A robot's cables leave the top of its base through a swivel fitting. This part closes the opening there and carries the fitting. Datum: the fitting's axis, x to the rear.

- Fitting: M32 × 1.5 thread, 7 mm long, under a 46 mm hexagon.
- Cable anchor beneath: 2 mm sheet, held by two M3 × 6 screws at y ±24.
- Base: opening 35 × 68 mm centred at x −1; M4 threads at x −24 and 6, y ±49.
- A rubber gasket lies between, in a 1 mm gap.
- Room: a recess 111 mm wide with 6.5 mm corners, from x −32 to the base's rear face at x 19.5.
- Load: pull of conduit and cables by hand; no drive force.
- Clean room, wiped down; 400 a year.

A flat plate does all of this, so it is laser cut from 5052 sheet, with the threads cut on the mill afterwards, and powder coated.

It measures 51 × 110 mm with 6 mm corners. That leaves 0.5 mm to the recess at the front and sides, and it ends flush with the base's rear face. The fitting sits 6 mm behind the plate's middle, which leaves 3.5 mm of metal between its thread and the rear edge.

Thickness is 5 mm. The M32 thread gets a little over three turns, enough for a fitting that carries only the conduit, and its 7 mm tail stands 2 mm proud below. The anchor's M3 screws reach 4 mm into the plate and stay under its outer face. Four 4.5 mm holes take the M4 screws.

The model, in build123d:

```python
"""Conduit plate, from its middle at the underside; the fitting's axis, the brief's datum, is at x 6."""

from typing import NamedTuple
from build123d import *

class Holes(NamedTuple):
    """Like holes that enter the face at z and run the given way along it."""
    at: list
    d: float
    z: float
    depth: float
    way: int = -1
    kind: str = "through"  # through, tapped, tapped through, reamed, reamed through or counterbore


def both_sides(*places):
    return [(x, side * y) for x, y in places for side in (-1, 1)]


PITCH = {3: 0.5, 4: 0.7, 5: 0.8, 6: 1, 8: 1.25, 10: 1.5, 32: 1.5}
CLEAR = {3: 3.4, 4: 4.5, 5: 5.5, 6: 6.6, 10: 11}
GASKET_GAP = 1
BASE_DECK = 152
CONDUIT_X = 116
CONDUIT_THREAD = 32
TOP_PLATE_X, TOP_PLATE, TOP_PLATE_R, TOP_PLATE_T, TOP_PLATE_Z = 110, (51, 110), 6, 5, 161.5
TOP_SEAT_Z = TOP_PLATE_Z - GASKET_GAP
TOP_PLATE_HOLES = Holes(both_sides((92, 49), (122, 49)), 4, TOP_SEAT_Z, TOP_SEAT_Z - BASE_DECK, -1, "tapped through")
ANCHOR_SCREWS = both_sides((0, 24))


def pad(face, z0, z1, draft=0, mode=Mode.ADD):
    """The face, laid at z0 and drawn to z1; with draft it narrows on the way."""
    laid = face.moved(Pos(0, 0, z0))
    if z1 < z0:
        laid = Sketch([-f for f in laid.faces()])
    extrude(laid, abs(z1 - z0), taper=draft, mode=mode)


def tap_drill(d):
    return round(d - PITCH[d] + 0.01, 1)


def drill_depth(holes):
    return holes.depth + {"tapped": 2.5 * PITCH.get(holes.d, 0), "reamed": 1}.get(holes.kind, 0)


def drill(*patterns, plane=Plane.XY):
    cutters = []
    for holes in patterns:
        steps = [(holes.d, holes.depth)]
        if holes.kind in ("tapped", "reamed"):
            steps.append((tap_drill(holes.d) if holes.kind == "tapped" else round(holes.d - 0.2, 1), drill_depth(holes)))
        for x, y in holes.at:
            mouth = Plane(plane.from_local_coords((x, y, holes.z)), plane.x_dir, plane.z_dir * holes.way)
            cutters += [Solid.make_cylinder(d / 2, depth, mouth) for d, depth in steps]
    add(cutters, mode=Mode.SUBTRACT)


def round_face(d, at=((0, 0),)):
    with BuildSketch() as sketch:
        with Locations(*at):
            Circle(d / 2)
    return sketch.sketch


def box_face(size, r, x=0, y=0):
    with BuildSketch() as sketch:
        with Locations((x, y)):
            RectangleRounded(*size, r)
    return sketch.sketch


def moved_to(at, places):
    return [(at[0] + u, at[1] + v) for u, v in places]


CONDUIT_HOLE = Holes([(CONDUIT_X - TOP_PLATE_X, 0)], CONDUIT_THREAD, TOP_PLATE_T, TOP_PLATE_T, -1, "tapped through")
CONDUIT_ANCHOR = CONDUIT_HOLE._replace(at=moved_to(CONDUIT_HOLE.at[0], ANCHOR_SCREWS), d=3)
TOP_PLATE_SCREWS = moved_to((-TOP_PLATE_X, 0), TOP_PLATE_HOLES.at)


def conduit_plate_blank():
    with BuildSketch() as blank:
        add(box_face(TOP_PLATE, TOP_PLATE_R))
        add(round_face(CLEAR[4], TOP_PLATE_SCREWS), mode=Mode.SUBTRACT)
    return blank.sketch


with BuildPart() as plate:
    pad(conduit_plate_blank(), 0, TOP_PLATE_T)
    drill(CONDUIT_HOLE, CONDUIT_ANCHOR)

result = plate.part
```
